A moving table's carriage passes under a fixed cover that keeps glue and dirt off rails and belt. Design that cover.

Heights are from the underside of the rail module's floor, widths from its centreline.
- It hangs between two end plates 528 mm apart, with nothing to support it between them
- Each plate is 3 mm thick and has 3.4 mm holes at ±49.5, 49.5 high
- The carriage passes below: its top is at 49 out to ±45.5, and at 45.5 from there to ±54, where its sides rise
- The table's plate passes above, its underside at 61
- It must not touch the carriage under its own weight plus a 10 N touch at the middle
- Indoor bench, with drips of adhesive
- Yearly need: 400

The cover is a long strip held only at its ends, so sag decides its section. I extrude it in aluminium 6063-T6, 105 mm wide and 3 mm thick, which leaves 1.5 mm to the carriage's sides and 1 mm below.

A flat 3 mm strip would sag 0.5 mm under its own weight. Along each edge I add a bead 6 mm wide that hangs 3.5 mm below the strip, where the carriage is lower. The beads alone raise the second moment of area from about 236 to 648 mm⁴, with the grooves and rounded edges taken off. Own weight would then give 0.21 mm and a 10 N touch 0.69 mm more, which leaves only 0.1 mm of the 1 mm gap. An extrusion may bow 0.5 mm or more over this length, so a strip that bows downward could miss the need by 0.4 mm or more. So each edge also has a lip 10 mm wide that stands 6 mm above the strip and ends 2 mm below the table's plate. With the lips the second moment of area is about 3130 mm⁴: own weight gives 0.06 mm and the touch 0.14 mm more, which leaves 0.8 mm. The profile is ordered straight within 0.7 mm over the cover's length, as is usual for precision profiles, so the worst strip still clears the carriage by 0.1 mm; a bow as large upward does no harm. The end plates' holes have 0.2 mm of play downward, so the cover must be held up while its screws are tightened. On the worst strip, a push above about 17 N will touch the carriage.

The beads also give the M3 end screws enough metal; they are tapped 9 deep at each end. The cover is exactly as long as the gap between the end plates, so one plate is slackened to let it in. It is cut no shorter than the gap, and at most 0.1 mm longer: the screws would close any play by leaning the plates inward, and tilt the cover's ends with them. Over the 10 mm or so from the rail module's end up to these screws, 0.1 mm of play could lower the middle by 0.1 / 10 × 528 / 8 = 0.7 mm, and only 0.1 mm is to spare. Five shallow grooves run along the top.

The model, in build123d:

```python
"""The cover. Its zero height is the strip's underside, 50 above the brief's datum; x runs along it from the outer face of one end plate."""

from collections import namedtuple
from build123d import *

Thread = namedtuple("Thread", "d pitch core clear sink", defaults=(None, None))
M3 = Thread(3, 0.5, 2.5, 3.4, 6)


def mirrored(points):
    """The points and their twins across the second axis."""
    return [(side * a, b) for side in (-1, 1) for a, b in points]


MODULE_H = 53
COVER_T = 3
COVER_LOW = MODULE_H - COVER_T
BED_L = 534
BED_HALF = 52.5
END_T = 3
COVER_PORTS = mirrored([(49.5, 49.5)])
LIP_W, LIP_TOP = 10, 9
DOWN = (Align.CENTER, Align.CENTER, Align.MAX)
CUT = Mode.SUBTRACT


def spots(way, level, points=((0, 0),)):
    """Places on the face that looks along way ("+z", "-x") at that level; points give the other two coordinates."""
    k = "xyz".index(way[1])
    normal = [int(way[0] + "1") * (i == k) for i in range(3)]
    across = (0, 1, 0) if k == 0 else (1, 0, 0)
    return [Plane((*p[:k], level, *p[k:]), across, normal).location for p in points]


def drill(places, d, depth, point=False):
    with Locations(*places):
        Cylinder(d / 2, depth, align=DOWN, mode=CUT)
        if point:
            with Locations((0, 0, -depth)):
                Cone(0, d / 2, 0.3 * d, align=DOWN, mode=CUT)


def tap(places, thread, depth, blind=True):
    drill(places, thread.d, depth)
    if blind:
        drill(places, thread.core, depth + 3 * thread.pitch, point=True)


def field(x0, x1, y0, y1, mode=Mode.ADD):
    with Locations(((x0 + x1) / 2, (y0 + y1) / 2)):
        Rectangle(abs(x1 - x0), abs(y1 - y0), mode=mode)


def cover_section(half, grooves):
    with BuildSketch() as section:
        with Locations((0, COVER_T / 2)):
            RectangleRounded(2 * half, COVER_T, 0.8)
        for y in grooves:
            field(y - 1, y + 1, COVER_T - 0.4, COVER_T, CUT)
    return section.sketch


ports = [(y, z - COVER_LOW) for y, z in COVER_PORTS]
with BuildPart() as part:
    with BuildSketch(Plane.YZ.offset(END_T)):
        add(cover_section(BED_HALF, range(-36, 37, 18)))
        with Locations(*[(y, z + 0.25) for y, z in ports]):
            RectangleRounded(6, 6.5, 0.8)
        with Locations(*mirrored([(BED_HALF - LIP_W / 2, LIP_TOP / 2)])):
            RectangleRounded(LIP_W, LIP_TOP, 0.8)  # lips that stiffen the strip against sag
    extrude(amount=BED_L - 2 * END_T)  # the gap between the end plates; cut to 0 to +0.1
    for way, x in (("-x", END_T), ("+x", BED_L - END_T)):
        tap(spots(way, x, ports), M3, 9)

result = part.part
```
